A robot's inner arm needs a buffer for its end stops, both ways round.

Datum: shoulder axis and the arm's flat underside.
- On the underside stands a lug, 19 mm long (radially) × 14 mm wide, corners 3 mm, 10 mm deep, centred at radius 69.5. An M3 thread lies on the same line at radius 84.
- The stops are two fixed screw heads, 13 mm across, at radius 70.6, 3.4 to 11.4 mm below the underside. Their centres lie 159.3° of arm travel either way from the lug's middle.
- Working range is ±132°. By 146° the arm hits other parts.
- Room: outside radius 55, and 12 mm down to the base's roof.

A power cut brings 32 J, a runaway 60 J. The buffer may be renewed after either. 500 a year, indoors.

The pad may first touch just past 132° and must stop the arm before 146°. Ends 20° either side of the lug's middle touch at 159.3 − 20 − 5.3 = 134°. That leaves 12° at radius 70.6, or 15 mm of travel.

Between lug and end face lie 17 mm of urethane, 55 Shore D. We expect a runaway to press about 12 mm into it, at a mean force of 60 J / 12 mm = 5 kN; a crash test must confirm that.

The pad is a sector from radius 57 to 84, so its ends meet the heads squarely. It clears the column by 2 mm. At 11 mm thick it covers nearly the heads' whole height and passes 1 mm above the roof.

It is milled from sheet, without a mould. The pocket fits the lug with 0.06 mm all round, so the lug takes the blow. One M3 screw, sunk 6 mm in an ear, only keeps the pad from falling.

CAD program (CadQuery, mm):

```python
"""Stop pad. Urethane, 55 Shore D, pushed over the inner arm's lug and held by one screw.

The origin lies on the shoulder's axis at the pad's underside, 11 mm below the arm's; z points up, and the lug lies toward -x.
ARM_BOTTOM_Z and BUFFER_Z count from the table on which the robot stands.
"""

import math

import cadquery as cq

RUN = 0.06  # play between lug and pocket, on each side
CLEAR = {2: 2.4, 3: 3.4, 4: 4.5, 5: 5.5, 6: 6.6, 8: 9}
SINK = {3: 6, 4: 7.5}  # counterbores
ARM_BOTTOM_Z = 175
LUG_X = -69.5
LUG_L = 19
LUG_W = 14
LUG_CORNER = 3
BUFFER_FROM, BUFFER_TO, BUFFER_ANGLE, BUFFER_CORNER, BUFFER_Z = 57, 84, 20, 4, 164  # the pad's radii, half its angle and its underside
BUFFER_SCREW_X = -84
BUFFER_EAR_R = 5.5
BUFFER_SINK = 6


def lug_outline(grow=0):
    return cq.Sketch().rect(LUG_L + 2 * grow, LUG_W + 2 * grow).vertices().fillet(LUG_CORNER + grow)


def stop_pad_blank(height):
    """A sector about the shoulder's axis, so that its ends meet the stop screws squarely, with an ear for its screw."""
    c, s = math.cos(math.radians(BUFFER_ANGLE)), math.sin(math.radians(BUFFER_ANGLE))
    ear = cq.Workplane("XY").center(BUFFER_SCREW_X, 0).circle(BUFFER_EAR_R).extrude(height)
    return (
        cq.Workplane("XY")
        .moveTo(-BUFFER_FROM * c, BUFFER_FROM * s)
        .threePointArc((-BUFFER_FROM, 0), (-BUFFER_FROM * c, -BUFFER_FROM * s))
        .lineTo(-BUFFER_TO * c, -BUFFER_TO * s)
        .threePointArc((-BUFFER_TO, 0), (-BUFFER_TO * c, BUFFER_TO * s))
        .close()
        .extrude(height)
        .union(ear)
        .edges("|Z")
        .filter(lambda e: abs(e.Center().y) > 1)
        .fillet(BUFFER_CORNER)
    )


height = ARM_BOTTOM_Z - BUFFER_Z
pocket = cq.Workplane("XY", origin=(LUG_X, 0, 0)).placeSketch(lug_outline(RUN)).extrude(height)

pad = (
    stop_pad_blank(height)
    .cut(pocket)
    .faces("<Z")
    .workplane(origin=(BUFFER_SCREW_X, 0, 0))
    .cboreHole(CLEAR[3], SINK[3], BUFFER_SINK)
)

result = pad
```
